A small servo delivers 0.34 N m at stall through this gear, to an arm on a 25-tooth spline, 5.9 mm across, with an M2.5 screw; the arm is pushed on with 50 N. Heights run from the underside of the lower ball bearing (3 × 7 × 2): the upper one (6 × 10 × 2.5, fitted over the spline) starts at 11.1 mm, the spline's tip is at 18.9, an angle sensor with a 3 × 2.5 D hole lies from −3.8 to −0.3, and a 1.5 mm stop pin crosses at 4.0. On an axis 7.4 mm away turn the driving pinion (10 teeth, module 0.4, 25°, shift +0.35, ratio 2.7, teeth at 7.25 to 10.95) and two wheels, 10.86 mm across at 2.3 to 2.9 and 10.56 at 6.05 to 7.25. The room is 12 mm across; 200,000 are built yearly.

One piece from tail to spline leaves no joint to slip. It is brass C260, headed from wire, because turning it from 12 mm bar would waste over three quarters of the metal. Both ends are then turned.

The wheel has 27 teeth and a 3.4 mm face. At stall it sees 340 / 5.4 = 63 N, or 63 / (3.4 × 0.4) = 46 MPa, about 155 with form and notch. Its flanks will bed in at stall, which is the price of brass.

The stem is 3.6 mm, which passes the larger wheel by 0.17. Its shoulder rests on the lower bearing and takes the 50 N. A 7.0 mm collar stops the upper bearing's ring.

Under the spline a 5.0 mm neck lies below the 5.4 mm root, so the ring broach can run out. The tail's flat and the stop pin's hole face the same way, and are cut in one clamping.

The part in build123d (millimetres):

```python
"""Output gear. z = 0 is the tail's end, 3.2 mm below the lower bearing's underside.

Constants that end in _Z count from the servo's base, 15.2 mm below that underside.
"""

from collections import namedtuple
from math import acos, cos, pi, radians, sin, tan
from build123d import *

DRAFT = 0.5
LEAD_IN = 0.3
SMALL_LEAD_IN = 0.15
FAST_MODULE, LAST_MODULE = 0.3, 0.4
Gear = namedtuple("Gear", "module teeth shift addendum thinning")
PRESSURE_ANGLE = 25
FAST_SHIFT, LAST_SHIFT, FAST_STUB, LAST_STUB = 0.4, 0.35, 0.85, 0.9
LAST_THINNING = 0.015
THINNING = 0.02
FIRST_PINION = Gear(FAST_MODULE, 8, FAST_SHIFT, FAST_STUB, THINNING)
THIRD_PINION, OUTPUT_WHEEL = Gear(LAST_MODULE, 10, LAST_SHIFT, LAST_STUB, LAST_THINNING), Gear(LAST_MODULE, 27, -LAST_SHIFT, LAST_STUB, LAST_THINNING)
BRASS_FIT = 0.04
STEEL_FIT = 0.02
FACE_PLAY = 0.05
WHEEL_GAP = 0.3  # between wheels that pass over each other
Pinion = namedtuple("Pinion", "gear length seat_d seat_length fit lead_in")
FIRST = Pinion(FIRST_PINION, 3.6, 2.5, 0.6, BRASS_FIT, SMALL_LEAD_IN)
THIRD = Pinion(THIRD_PINION, 5.0, 4.0, 1.3, STEEL_FIT, LEAD_IN)
THIRD_FACE = 1.2
OUTPUT_FACE = 3.4
PIN_BOSS_Z = 17.45
FIRST_Z = PIN_BOSS_Z + FACE_PLAY
THIRD_PINION_Z = FIRST_Z + FIRST.length + FACE_PLAY
THIRD_WHEEL_Z = THIRD_PINION_Z + THIRD.seat_length - THIRD_FACE
Bearing = namedtuple("Bearing", "bore outside width inner_land outer_land")
UPPER_BEARING = Bearing(6, 10, 2.5, 7.1, 8.9)  # MR106
LOWER_BEARING = Bearing(3, 7, 2, 4.2, 5.8)  # 618/3
LOWER_BEARING_Z = 15.2
UPPER_BEARING_Z = 26.3
JOURNAL_FIT = 0.006  # the upper journal is k5, over its ring's bore; the lower one g5, under it
TAIL_Z, TAIL_FLAT, FLAT_LENGTH = 12.0, 2.5, 3.0  # a D shaft of 3 x 2.5, which turns the potentiometer
STEM_D, COLLAR_D = 3.6, 7.0  # the stem passes the first and third wheels
OUTPUT_WHEEL_Z = THIRD_WHEEL_Z + THIRD_FACE + WHEEL_GAP
NECK_D, NECK_FOOT_Z, NECK_Z = 5.0, 30.0, 30.8
SPLINE_TEETH, SPLINE_ROOT_D = 25, 5.4  # the 25T servo spline
SPLINE_LAND, SPLINE_FLOOR = 0.3, 0.12
SPLINE_D, SPLINE_TOP_Z, SPLINE_CHAMFER = 5.9, 34.1, 0.35
HORN_THREAD, HORN_PITCH, HORN_THREAD_DEPTH, HORN_DRILL_DEPTH, HORN_SINK_D = 2.5, 0.45, 5, 6.5, 3.0  # M2.5 horn screw
STOP_PIN_D = 1.5
STOP_PIN_Z = 19.2


def level(z):
    return Plane.XY.offset(z)


def lean(height, angle=DRAFT):
    return height * tan(radians(angle))


def tip_d(gear):
    return gear.module * (gear.teeth + 2 * gear.addendum + 2 * gear.shift)


def root_d(gear):
    return gear.module * (gear.teeth - 2.5 + 2 * gear.shift)


def tooth_gaps(gear):
    """All the gaps of an involute gear whose first tooth points along +x."""
    angle = radians(PRESSURE_ANGLE)
    base_r, root_r, out_r = gear.module * gear.teeth / 2 * cos(angle), root_d(gear) / 2, tip_d(gear) / 2 + 0.01
    thickness = gear.module * (pi / 2 + 2 * gear.shift * tan(angle)) - gear.thinning

    def flank(r, side):
        rolled = acos(min(base_r / r, 1))
        half_tooth = thickness / (gear.module * gear.teeth) + tan(angle) - angle - (tan(rolled) - rolled)
        turn = side * (pi / gear.teeth - half_tooth)
        return r * cos(turn), r * sin(turn)

    start_r = max(base_r, root_r)
    with BuildSketch() as gap:
        with BuildLine():
            for side in (-1, 1):
                ThreePointArc(flank(start_r, side), flank(0.6 * start_r + 0.4 * out_r, side), flank(out_r, side))
                if start_r > root_r:
                    Line(flank(root_r, side), flank(start_r, side))
            ThreePointArc(flank(root_r, -1), (root_r, 0), flank(root_r, 1))
            ThreePointArc(flank(out_r, -1), (out_r, 0), flank(out_r, 1))
        make_face()
    with BuildSketch() as gaps:
        with PolarLocations(0, gear.teeth, start_angle=180 / gear.teeth):
            add(gap.sketch)
    return gaps.sketch


def half_section(*points):
    """A section in (radius, z), to revolve about z."""
    with BuildSketch(Plane.XZ) as section:
        Polygon(*points, align=None)
    return section.sketch


def socket(d, depth, lead_in, angle=0):
    """A bore that goes down from z = 0, with its lead-in; with an angle of draft, d is its narrow end."""
    mouth_r = d / 2 + lean(depth - lead_in, angle)
    with BuildPart() as bore:
        revolve(half_section((0, 0), (0, -depth), (d / 2, -depth), (mouth_r, -lead_in), (mouth_r + lead_in, 0)), Axis.Z)
    return bore.part


def output_profile():
    """The turned outline of the output gear in (radius, z), from the spline's tip down; z = 0 is its lower end."""
    wheel_r, wheel_top = tip_d(OUTPUT_WHEEL) / 2, OUTPUT_WHEEL_Z + OUTPUT_FACE
    upper_r, journal_top = (UPPER_BEARING.bore + JOURNAL_FIT) / 2, UPPER_BEARING_Z + UPPER_BEARING.width
    lower_r, shoulder = (LOWER_BEARING.bore - JOURNAL_FIT) / 2, LOWER_BEARING_Z + LOWER_BEARING.width
    spline_r, neck_r = SPLINE_D / 2, NECK_D / 2
    points = [(spline_r - SPLINE_CHAMFER, SPLINE_TOP_Z), (spline_r, SPLINE_TOP_Z - SPLINE_CHAMFER), (spline_r, NECK_Z + spline_r - neck_r),
              (neck_r, NECK_Z), (neck_r, NECK_FOOT_Z), (upper_r, journal_top), (upper_r, UPPER_BEARING_Z),
              (COLLAR_D / 2, UPPER_BEARING_Z), (COLLAR_D / 2, wheel_top), (wheel_r, wheel_top), (wheel_r, OUTPUT_WHEEL_Z + SMALL_LEAD_IN),
              (wheel_r - LEAD_IN, OUTPUT_WHEEL_Z), (STEM_D / 2, OUTPUT_WHEEL_Z), (STEM_D / 2, shoulder), (lower_r, shoulder),
              (lower_r, TAIL_Z + LEAD_IN), (lower_r - LEAD_IN, TAIL_Z)]
    return [(r, z - TAIL_Z) for r, z in points]


def spline_outline():
    """The corners of the serration in (x, y), with one tooth along +x."""
    tip, floor, pitch = SPLINE_LAND / SPLINE_D, SPLINE_FLOOR / SPLINE_ROOT_D, 2 * pi / SPLINE_TEETH
    tooth = [(SPLINE_ROOT_D / 2, floor - pitch / 2), (SPLINE_D / 2, -tip), (SPLINE_D / 2, tip), (SPLINE_ROOT_D / 2, pitch / 2 - floor)]
    return [(r * cos(k * pitch + turn), r * sin(k * pitch + turn)) for k in range(SPLINE_TEETH) for r, turn in tooth]


def drill_point(d):
    return d / 2 / tan(radians(59))


top, core_d = SPLINE_TOP_Z - TAIL_Z, HORN_THREAD - HORN_PITCH
with BuildPart() as gear:
    revolve(half_section((0, top), *output_profile(), (0, 0)), Axis.Z)
    with BuildSketch(level(OUTPUT_WHEEL_Z - TAIL_Z)):
        add(tooth_gaps(OUTPUT_WHEEL))
    extrude(amount=OUTPUT_FACE, mode=Mode.SUBTRACT)
    with BuildSketch(level(top)):
        Circle(SPLINE_D)
        Polygon(*spline_outline(), align=None, mode=Mode.SUBTRACT)
    extrude(amount=NECK_Z - SPLINE_TOP_Z, mode=Mode.SUBTRACT)
    # Tapped hole for the horn's screw
    with Locations((0, 0, top)):
        add(socket(HORN_THREAD, HORN_THREAD_DEPTH, (HORN_SINK_D - HORN_THREAD) / 2), mode=Mode.SUBTRACT)
    revolve(half_section((0, top), (core_d / 2, top), (core_d / 2, top - HORN_DRILL_DEPTH), (0, top - HORN_DRILL_DEPTH - drill_point(core_d))),
            Axis.Z, mode=Mode.SUBTRACT)
    # The tail's flat and the stop pin's hole, both from -y
    with BuildSketch():
        with Locations((0, LOWER_BEARING.bore / 2 - TAIL_FLAT)):
            Rectangle(STEM_D, STEM_D, align=(Align.CENTER, Align.MAX))
    extrude(amount=FLAT_LENGTH, mode=Mode.SUBTRACT)
    with Locations(Plane((0, -STEM_D / 2, STOP_PIN_Z - TAIL_Z), z_dir=(0, -1, 0))):
        add(socket(STOP_PIN_D, STEM_D + 1, LEAD_IN), mode=Mode.SUBTRACT)

result = gear.part
```
